Design the bracket on which a laboratory freezer's door stands and turns. Sizes are from the floor, the cabinet's right side and its front face.

- **Cabinet:** three M5 threads, 22 mm up and 14.5, 39 and 63 mm in from the side, for button-head screws with 9.5 mm heads.
- **Pin:** upright, 17.5 mm in from the side and 38 mm in front of the face. Its press seat is 8.05 mm across.
- **Closer cam:** stands on the bracket 36 mm up and reaches 16.2 mm in front of the pin's axis. A 6.7 mm peg under it, 22 mm left of the axis and 19.5 mm behind it, must keep it from turning.
- **Closer housing:** swings with the door, 37 mm up.

The door weighs about 70 N and must take another 100 N down on its open edge. Pushed against its stop with 100 N, it twists the cam with 58 N·m. The floor may be wet with detergent. 2,000 a year.

An angle bent from 4 mm S235 does this with one laser cut, one bend and one reamed hole. The upright leg takes the three screws and the level leg carries pin and cam. Its top lies 36 mm up, which leaves 1 mm under the swinging housing.

The door's 170 N acts 36 mm in front of the upright's middle. At the screw holes 55.5 mm of width is left, so bending stress is 170 × 36 / (55.5 × 4² / 6) = 41 MPa, far below 235 MPa.

The level leg runs 19 mm past the pin's axis, to support the cam's front. The pin is pressed into an 8 mm hole. Its seat is only 0.05 mm larger, and a laser holds about ±0.1 mm, so the hole is cut at 7.7 mm and reamed to 8 H7 after coating; a loose pin could drop out and free the door. A 7 mm hole takes the cam's peg, 29.4 mm from the pin; at the stop it sees 58 N·m / 29.4 mm = 2 kN, or about 74 MPa of bearing pressure.

The inner bend radius is 4 mm, and the upright stays flat up to 28 mm, just above the screw heads. Black zinc flake protects it against wet floors.

The part in build123d (millimetres):

```python
"""Lower hinge. x = 0 is the cabinet's middle and x = 298.5 its right side; y = 0 is its front face, with the door at negative y; z = 0 is the floor."""

from math import radians, tan
from build123d import *

SKIN = 0.6
SKIN_R = 1.2
DOOR_HALF = 297
PIVOT = Vector(281, -38)
HINGE_T = 4
PIN_D = 8
LOWER_Z, LOWER_XS = 22, (235.5, 259.5, 284)
LOWER_LEG = 36
CAM_PEG = Vector(-22, 19.5)
ECCENTRIC_R = 12
X, Y, Z = Vector(1, 0, 0), Vector(0, 1, 0), Vector(0, 0, 1)
CUT = Mode.SUBTRACT


def facing(at, way):
    """A place whose z axis points the given way."""
    return Plane(at, x_dir=Y if abs(way.X) > 0.5 else X, z_dir=way).location


def rods(places, way, d, length, taper=0, mode=Mode.ADD):
    seat = (Align.CENTER, Align.CENTER, Align.MIN)
    with Locations([facing(at, way) for at in places]):
        if taper:
            Cone(d / 2, d / 2 - length * tan(radians(taper)), length, align=seat, mode=mode)
        else:
            Cylinder(d / 2, length, align=seat, mode=mode)


def holes(places, way, d, length, taper=0):
    rods(places, way, d, length, taper, CUT)


def on_z(z, places):
    return [(x, y, z) for x, y, *_ in places]


def bent_line(p, radii):
    """Straights through the corners, with a quarter circle in each."""
    here = p[0]
    for a, b, c, r in zip(p, p[1:], p[2:], radii):
        come, go = (b - a).normalized(), (c - b).normalized()
        if (b - come * r - here).length > 0.01:
            Line(here, b - come * r)
        here = b + go * r
        TangentArc(b - come * r, here, tangent=come)
    Line(here, p[-1])


def fold(plane, corners, limits, t=SKIN, r=SKIN_R):
    """A folded section; the metal lies left of the line through the corners."""
    p = [Vector(c) for c in corners]
    radii = [r + t * ((b - a).cross(c - b).Z > 0) for a, b, c in zip(p, p[1:], p[2:])]
    with BuildSketch(plane.offset(limits[0])) as section:
        with BuildLine():
            bent_line(p, radii)
            offset(amount=t, side=Side.LEFT)
        make_face()
    extrude(section.sketch, limits[1] - limits[0], dir=plane.z_dir)


with BuildPart() as hinge:
    fold(Plane.YZ, [(0, 13), (0, LOWER_LEG), (-16, LOWER_LEG)], (225, DOOR_HALF), HINGE_T, HINGE_T)
    with BuildSketch(Plane.XY.offset(LOWER_LEG)) as leg:
        Polygon((225, -16), PIVOT + (-16, -19), (DOOR_HALF, PIVOT.Y - 19), (DOOR_HALF, -16), align=None)
        fillet(leg.vertices().group_by(Axis.Y)[0], ECCENTRIC_R)
    extrude(amount=-HINGE_T)
    holes(on_z(LOWER_LEG, [PIVOT]), -Z, PIN_D, HINGE_T)
    holes(on_z(LOWER_LEG, [PIVOT + CAM_PEG]), -Z, 7, HINGE_T)
    holes([(x, 0, LOWER_Z) for x in LOWER_XS], -Y, 5.5, HINGE_T)

result = hinge.part
```
